Where a pallet truck's fork runs in under the battery box, its top plate needs support over an inner rib that is 8 mm thick. Take the corner between the fork's top and the box's heel wall as datum: the box floor lies 90 mm above it, and the fork ends 124 mm in from the wall. A heavy plate already ties the fork to the floor 88 mm to one side. Together the two take a bending moment of about 1.5 kN m from the fork at rated load. The truck works indoors, and 400 of these pieces are needed each year.

Fork top and floor are parallel here and square to the wall, so a plain rectangle can be welded to all three. I use the full 124 by 90 mm. A triangle would save little steel and lose the seam along the floor.

It is 8 mm thick, like the rib, and stands right over it, so force passes straight through the fork's thin top instead of bending it. If the gusset had to take the whole moment alone, its section beside the fork would see 1,500,000 / (8 × 124² / 6) ≈ 73 MPa. S355 matches the fork it is welded to.

Laser cutting gives square edges that fit without grinding. There are no holes and no bends.

The part in FreeCAD (millimetres):

```python
"""Heel gusset."""

import FreeCAD as App
import Part
from FreeCAD import Vector

HEEL_Y = 450
BOX_T = 6
FLOOR_Z = 175
FORK_TOP = 85
FORK_START = 320
RIB_T = 8

HEEL_INNER = HEEL_Y - BOX_T


def make_heel_gusset():
    """Stands over the fork's inner rib and ties it to the box floor and the heel wall.
    The corner between fork top and heel wall is at y = 444, z = 85; y runs toward the fork's tip, z up, and x = 0 is the middle of the thickness."""
    return Part.makeBox(
        RIB_T,
        HEEL_INNER - FORK_START,
        FLOOR_Z - FORK_TOP,
        Vector(-RIB_T / 2, FORK_START, FORK_TOP),
    )


result = make_heel_gusset()
Part.show(result)
```
